One end of a robot vacuum's brush roller turns on a loose support that the user pulls out together with the roller and cleans of hair. Measured from the roller's axis and its 9 mm end boss, a 3 mm steel stub sticks out 6.5 mm and turns at 1,200 rpm; a retaining wall stands at 8.2 mm. The support sits in a tunnel with a round roof of radius 21.5 mm and upright sides 43 mm apart, open downward, where a flat frame closes it 13.7 mm below the axis. A jammed roller loads this end with 7.5 N. Each robot has one, 200,000 a year.

The support has to be a bearing, a plug for the tunnel and something a hand can pull out. In acetal one moulding is all three, because steel runs in it without grease or a bush.

- **Outline:** an arch of 21.3 mm radius with straight sides and a flat foot at −13.7 mm. It leaves 0.2 mm to the tunnel, and this shape can't turn with the stub.
- **Length:** 7.7 mm in a space of 8.2 mm, so the roller has 0.5 mm of end play here. Its driven end has another 0.5 mm, which makes 1 mm in all.
- **Bearing:** a 3.2 mm bore through a 7 mm hub holds at least 6.5 − 1 = 5.5 mm of the stub, wherever the end play lies. Even a jam gives only 7.5 / (3 × 5.5) = 0.45 MPa.
- **Cup:** a 2 mm floor faces the roller and keeps back most hair. Single hairs, under 0.1 mm thick, can still slip through the 0.2 mm gap round the cap, so the user has to clean its hollow side too. Behind the floor the body is hollow with 1.8 mm walls, which avoids sink marks and saves material.

The model, in FreeCAD:

```python
"""Roller end cap. The origin lies on the roller's axis, in the face toward the roller, 0.3 mm beyond the end boss as drawn; y points up and z away from the roller."""

import math

import FreeCAD as App
import Part
from FreeCAD import Vector

THIN = 1.8
DRAFT = 0.5
ROLLER_X = 8
TUBE_L = 139
CHAMBER_R, CHAMBER_X, GUARD_Z = 21.5, (-68, 90), -13.7

CAP_X = ROLLER_X + TUBE_L / 2 + 4.8

r, deep = CHAMBER_R - 0.2, CHAMBER_X[1] - CAP_X


def prism(points, direction):
    return Part.Face(Part.makePolygon(points + points[:1])).extrude(direction)


def drafted(inset, z0, z1, draft=DRAFT):
    """The cap's outline, inset, at height z0, run to z1 with its sides leaning in by the draft."""
    lean = abs(z1 - z0) * math.tan(math.radians(draft))
    w, y0 = r - inset, GUARD_Z + inset

    # round upper half
    (low, r_low), (high, r_high) = sorted([(z0, w), (z1, w - lean)])
    arch = Part.makeCone(r_low, r_high, high - low, Vector(0, 0, low), Vector(0, 0, 1), 180)

    # straight lower half, leaning in at both sides and at the bottom
    across = prism(
        [Vector(-w, 0, z0), Vector(w, 0, z0), Vector(w - lean, 0, z1), Vector(lean - w, 0, z1)],
        Vector(0, y0, 0),
    )
    along = prism(
        [Vector(-r - 1, 0, z0), Vector(-r - 1, y0, z0), Vector(-r - 1, y0 + lean, z1), Vector(-r - 1, 0, z1)],
        Vector(2 * r + 2, 0, 0),
    )
    return arch.fuse(across.common(along)).removeSplitter()


cap = drafted(0, 0, deep)
cap = cap.cut(drafted(THIN, deep, 2, 1))

boss_h = deep - 1 - 2
boss = Part.makeCone(7 / 2, 7 / 2 - boss_h * math.tan(math.radians(1)), boss_h, Vector(0, 0, 2))
cap = cap.fuse(boss).removeSplitter()
cap = cap.cut(Part.makeCylinder(3.2 / 2, deep))

result = cap.removeSplitter()
Part.show(result)
```
